A vacuum drying oven is shut by a glass pane that the atmosphere presses onto a silicone gasket. This part is the gasket's seat at the chamber's mouth.
- The chamber is a welded box of 3 mm 316L, 419 × 356 mm inside with R20 corners. Each side may lie 1 mm off its place.
- The gasket clips over an outer edge of 437 × 374 mm, R29, and hooks 2 mm in behind it. It is pulled off by hand for cleaning.
- The seat passes through an opening of 443 × 380 mm in the cabinet's front when the chamber is fitted.
- The pane brings 17.5 kN, the atmosphere on the 450 × 387 mm inside the gasket's lip, spread round the seat, at up to 250 °C.
- Leakage of the shut oven: at most 2 kPa a day.
- Trays 406 mm wide pass through.
- Solvent vapour and alcohol wipes.
- Yearly need: 800.

A weld across the sealing face would be a likely leak, so the seat is a single ring, laser cut from 3 mm 316L. That wastes the sheet inside it, which I accept.

The ring is 10 mm wide. It reaches 6 mm outside the box, where the gasket hooks on, and 1 mm inside the nominal wall. If a side of the box lies 1 mm too far in, the ring still covers the wall's end. The weld runs in the corner behind the inner ledge, away from the seal.

Both front edges have 0.8 mm bevels, because a sharp edge would cut the silicone as it is clipped on and squeezed. They leave 8.4 mm of flat, 1,541 mm round: 17,500 / (1,541 × 8.4) = 1.35 MPa. On the outer overhang that makes 1.35 × 5.2² / 2 / (3² / 6) = 12 MPa of bending, which 3 mm carries easily. The ring is polished after welding, then passivated.

The gasket's hook is dragged over the outer edge at the back each time it is pulled off, and a sharp edge there would cut the silicone. That edge is rounded by 0.3 mm before the ring is welded on, which leaves 1.7 mm of flat for the 2 mm hook to hold on.

The model, in CadQuery:

```python
"""Chamber rim. The gasket's seat, in one piece. It lies on the end of the wall, and is welded in the corner behind its inner ledge."""

import cadquery as cq

CHAMBER_W = 419
CHAMBER_H = 356
WALL = 3
CORNER_R = 20
RIM_W = 6
RIM_BEVEL = 0.8
RIM_ROUND = 0.3  # on the outer edge at the back, over which the gasket's hook is pulled off
BOX_PLAY = 1  # on each side: what the folded and welded box may be off its size
RIM_IN = WALL + BOX_PLAY
OUT_W, OUT_H, OUT_R = CHAMBER_W + 2 * WALL, CHAMBER_H + 2 * WALL, CORNER_R + WALL


def round_mouth(out):
    return (
        cq.Workplane("XY")
        .rect(OUT_W + 2 * out, OUT_H + 2 * out)
        .extrude(WALL)
        .edges("|Z")
        .fillet(OUT_R + out)
    )


def rim_blank():
    outside = round_mouth(RIM_W).faces("<Z").edges().fillet(RIM_ROUND)
    return outside.cut(round_mouth(-RIM_IN))


result = rim_blank().faces(">Z").edges().chamfer(RIM_BEVEL)
```
